- Carries two ball joints, one above the other, on a wiper crank; each drives a link.
- Datum: the crank's upper face. The crank is 8 mm thick with a 12 mm hole.
- Lower joint: centre at 11 mm, socket seat 18.1 mm, mouth 17.5 mm. This socket is open on top, with a 16.4 mm hole, and goes on from above, past the upper joint.
- Upper joint: centre at 28 mm, socket seat 16.1 mm, mouth 15.5 mm; its roof lies 6.3 mm above the centre and needs room for grease.
- A foam ring, 28 mm outside and 5 mm thick, seals the lower joint. The socket's rim ends 5 mm below its centre, and the ring should be squeezed to 3.5 mm.
- Load: 2 kN sideways on either joint; links tilt up to 8°.
- 30,000 a year, greased, near salt water.

Since the lower socket has to travel past the upper joint, the two balls differ: 18 mm below and 16 mm above. The upper one passes the 16.4 mm hole; the lower one stops it.

The pin is one piece of 23MnB4, cold headed, with the balls turned and the whole zinc plated. The worst load is 2 kN on the upper ball. It bends the 14 mm lower neck, 25.5 mm further down, with 51 Nm: 190 MPa. The neck between the balls is 12 mm.

A collar 26 mm wide and 2.5 mm high spreads the bending into the crank. Its top face leaves the foam ring its 3.5 mm. The 12 mm tail fills the crank's hole and is peened to a 15 mm head beneath. The upper ball is cut flat 5.5 mm above its centre, which leaves 0.8 mm for grease under the roof.

The part in FreeCAD (millimetres):

```python
"""Crank pin."""

import FreeCAD as App
import Part
from FreeCAD import Vector

CRANK_T = 8
BALL_STEP = 17
BALL_D, LOW_BALL_D, BALL_TOP, BALL_Z = 16, 18, 5.5, 11  # the crank pin's lower ball is the larger, so that its socket passes the upper one
NECK_IN, NECK_R, STUD_D, COLLAR_D, COLLAR_H, PEEN_H, PEEN_LAP = 2, 1, 12, 26, 2.5, 2, 1.5

balls = [LOW_BALL_D, BALL_D]
t = CRANK_T

neck, top = balls[0] / 2 - NECK_IN, BALL_Z + (len(balls) - 1) * BALL_STEP

# the tail with its head as set, the collar and the lower neck
head = Part.makeCylinder(STUD_D / 2 + PEEN_LAP, PEEN_H, Vector(0, 0, -t - PEEN_H))
head = head.makeFillet(1, [e for e in head.Edges if e.BoundBox.ZMax < -t - PEEN_H / 2])
stud = head.multiFuse([
    Part.makeCylinder(STUD_D / 2, t, Vector(0, 0, -t)),
    Part.makeCylinder(COLLAR_D / 2, COLLAR_H),
    Part.makeCylinder(neck, BALL_Z - COLLAR_H, Vector(0, 0, COLLAR_H)),
]).removeSplitter()

# the round at the foot of the neck
foot = [
    e
    for e in stud.Edges
    if e.BoundBox.ZMin > COLLAR_H - 1
    and e.BoundBox.ZMax < COLLAR_H + 1
    and e.BoundBox.XMax < neck + 1
]
stud = stud.makeFillet(NECK_R, foot)

# the upper neck and the balls
stud = stud.fuse(Part.makeCylinder(balls[-1] / 2 - NECK_IN, top - BALL_Z, Vector(0, 0, BALL_Z)))
for i, ball in enumerate(balls):
    stud = stud.fuse(Part.makeSphere(ball / 2, Vector(0, 0, BALL_Z + i * BALL_STEP)))

# the flat on the upper ball
stud = stud.cut(Part.makeCylinder(BALL_D, BALL_D, Vector(0, 0, top + BALL_TOP)))

result = stud.removeSplitter()
Part.show(result)
```
